Design the ground plate of a free-standing test stand that one person carries; 100 are needed a year. A 10 mm upright plate stands along its centreline, from 32 mm ahead of the stand's vertical axis to 429 mm behind it, with two tenons 30 mm long and 7 mm deep centred 85 and 385 mm behind the axis. Brackets hold the upright with M6 screws from above, 25 and 46 mm to each side at 22 mm behind the axis, and 31 and 52 mm to each side at 315 mm. The stand weighs 9 kg and must not tip under 20 N in any direction, applied 375 mm up; for stronger loads it is fixed to a bench with M6 screws. It must stay within 750 x 300 mm.

The worst 20 N thrust points sideways and somewhat upward. With the edge 124 mm out its lever is 395 mm, so it tips with 7.9 N m, against 9 × 9.81 × 0.124 = 10.9 N m of weight. Only the corners need that width, so the plate has four lobes of radius 44, set 80 mm to each side, and a narrow waist between them that saves mass.

I laser-cut it from 8 mm 6061 plate, which needs no tooling and leaves the 7 mm tenons short of the underside. The tenon slots have 0.6 mm of play, because the brackets do the clamping. Their eight M6 holes are tapped straight into the plate.

Each lobe has a centre hole and eight more on a 60 mm circle, all 6.6 mm, so that some will suit whatever bench is there. A 96 x 20 mm slot near the front edge is the handle. The plate is anodised against handling.

CAD program (build123d, mm):

```python
"""Base."""

import math
from build123d import *

CLEAR = {2: 2.4, 3: 3.4, 4: 4.5, 5: 5.5, 6: 6.6, 8: 8.4}
BASE_T = 8
LOBE_X, LOBE_Y, LOBE_R = (-35, 448), 80, 44  # against tipping
RING_R, RING_HOLES, RING_HOLE_D = 30, 8, CLEAR[6]
BASE_NOSE, BASE_NOTCH = (82, 0, 200), (466, 0, -25)
BASE_SIDE = [(-105, -45, 9), (-104, -80, -22), (LOBE_X[0], -LOBE_Y, LOBE_R), (100, -184, -125), (245, -347, -290), (LOBE_X[1], -LOBE_Y, LOBE_R)]
HANDLE_X, HANDLE_W, HANDLE_L, HANDLE_R = -91, 20, 96, 7
TENON_X = (85, 385)
TENON_L = 30
TENON_PLAY = 0.6
PLATE_T, GUSSET_T = 10, 6
TONGUE_SCREWS = (20, 41)
BRACKETS = [(22, PLATE_T / 2), (315, PLATE_T / 2 + GUSSET_T)]  # x, and the face that it lies on
SIDES = (1, -1)


def outline(circles):
    """The face inside a belt that is laid anticlockwise round circles (x, y, r)."""
    ways = []
    for (x0, y0, r0), (x1, y1, r1) in zip(circles, circles[1:] + circles[:1]):
        ways.append(math.atan2(y1 - y0, x1 - x0) + math.asin((r0 - r1) / math.hypot(x1 - x0, y1 - y0)))

    def touch(circle, way):
        return circle[0] + circle[2] * math.sin(way), circle[1] - circle[2] * math.cos(way)

    with BuildSketch() as sketch:
        with BuildLine():
            for k, circle in enumerate(circles):
                come, go = ways[k - 1], ways[k]
                if circle[2]:
                    turn = (go - come) % math.copysign(math.tau, circle[2])
                    ThreePointArc(touch(circle, come), touch(circle, come + turn / 2), touch(circle, go))
                Line(touch(circle, go), touch(circles[(k + 1) % len(circles)], go))
        make_face()
    return sketch.sketch


def flipped(circles):
    """The other side of an outline that is symmetric about the x axis."""
    return [(x, -y, r) for x, y, r in reversed(circles)]


LOBES = [(x, s * LOBE_Y) for x in LOBE_X for s in SIDES]
LOBE_HOLES = [(0, 0), *[(RING_R * math.cos(k * math.tau / RING_HOLES), RING_R * math.sin(k * math.tau / RING_HOLES)) for k in range(RING_HOLES)]]
BASE_HOLES = [(x + u, y + v) for x, y in LOBES for u, v in LOBE_HOLES]
BASE_SCREWS = [(x, s * (face + y)) for x, face in BRACKETS for s in SIDES for y in TONGUE_SCREWS]

with BuildPart() as base:
    extrude(outline([BASE_NOSE, *BASE_SIDE, BASE_NOTCH, *flipped(BASE_SIDE)]), BASE_T)
    with BuildSketch():
        with Locations((HANDLE_X, 0)):
            RectangleRounded(HANDLE_W, HANDLE_L, HANDLE_R)
        with Locations(*[(x, 0) for x in TENON_X]):
            Rectangle(TENON_L + TENON_PLAY, PLATE_T + TENON_PLAY)
        with Locations(*BASE_HOLES):
            Circle(RING_HOLE_D / 2)  # clear M6, to screw the stand down
        with Locations(*BASE_SCREWS):
            Circle(6 / 2)  # M6
    extrude(amount=BASE_T, mode=Mode.SUBTRACT)

result = base.part
```
